On the left of a gas grill, this plate closes the end of a fixed rear upstand and carries one of the lid's two hinge screws. With the upstand's rear face and the firebox rim as datum, the upstand is 1 mm sheet that rises 30 mm and then slopes forward at 45 degrees to 62 mm forward and 92 mm up (before the bend's rounding), where a 15 mm lip turns straight down, with 15 mm flanges lapping the plate's outer face; the M5 hinge screw enters from outside at 54 mm forward and 17 mm up, and clamps a 14 mm spacer against that face. The cooking grid passes 8 mm inboard of the outer face, and a jolt in carrying puts 80 N on the screw, outdoors and in hot fumes. Yearly need: 15,000.

A 1 mm sheet is too thin to hold an M5 thread, and a loose nut under the sloping upstand would have to be held while the screw is turned from outside. The plate therefore has a 6.4 mm hole for a self-clinching nut, pressed in before welding.

The material is 304 stainless, blanked and folded once. The outline follows the upstand 1 mm inside its sheet, so the upstand's flanges cover the edge and can be spot welded to it. The bottom edge stands on the firebox, to be welded there.

The hinge is only 8 mm from the front edge, which would otherwise be a bare sheet edge. A flange 5 mm wide and 76.5 mm long is turned inwards there to stiffen it. It can't be much wider, because the grid passes 3 mm from it.

CAD program (CadQuery, mm):

```python
"""Cheek left.

x = 0 is the upstand's rear face, and -x points forward; y = 0 is the firebox rim, and y points up;
z = 0 is the plate's outer face, and z points inboard.
"""

from math import radians, tan
import cadquery as cq

T = 1
RELIEF = 0.5  # straight metal that sets a bend free of its neighbours
SETBACK = 2 * T + RELIEF  # from a flange's outer face to the edge of its plate
LAP = 15  # spot-welded flanges
HALF_D = 159
UPSTAND_D = 62
UPSTAND_KNEE = 30
CHEEK_FLANGE = 5
HINGE_Y, HINGE_Z = 105, 17
CLINCH_M5 = 6.4
UPSTAND_H = UPSTAND_KNEE + UPSTAND_D

# The plate lies 2 * T inside the upstand's outer face, whose upper part leans at 45 degrees.
# "front" is the edge at the grill's rear, and "back" the edge towards the grill's front
front = -2 * T
back = SETBACK - UPSTAND_D
knee = UPSTAND_KNEE - 2 * T * tan(radians(45 / 2))
plate = (
    cq.Workplane("XY")
    .polyline([(front, 0), (front, knee), (back, knee + front - back), (back, 0)])
    .close()
    .moveTo(HINGE_Y - HALF_D, HINGE_Z)
    .circle(CLINCH_M5 / 2)
    .extrude(T)
    .edges("|Z")
    .edges(">X")
    .fillet(T)
)

# A flange on the edge towards the grill's front, drawn as the section of the bent sheet; it ends just below the upstand's lip
post = UPSTAND_H - LAP - RELIEF
flange = (
    cq.Workplane("XZ", origin=(-UPSTAND_D, 0, 0))
    .moveTo(0, CHEEK_FLANGE)
    .lineTo(0, 2 * T)
    .radiusArc((2 * T, 0), -2 * T)
    .lineTo(SETBACK, 0)
    .lineTo(SETBACK, T)
    .lineTo(2 * T, T)
    .radiusArc((T, 2 * T), T)
    .lineTo(T, CHEEK_FLANGE)
    .close()
    .extrude(-post)
    .edges(">Z")
    .edges("|X")
    .fillet(T)
)

result = plate.union(flange)
```
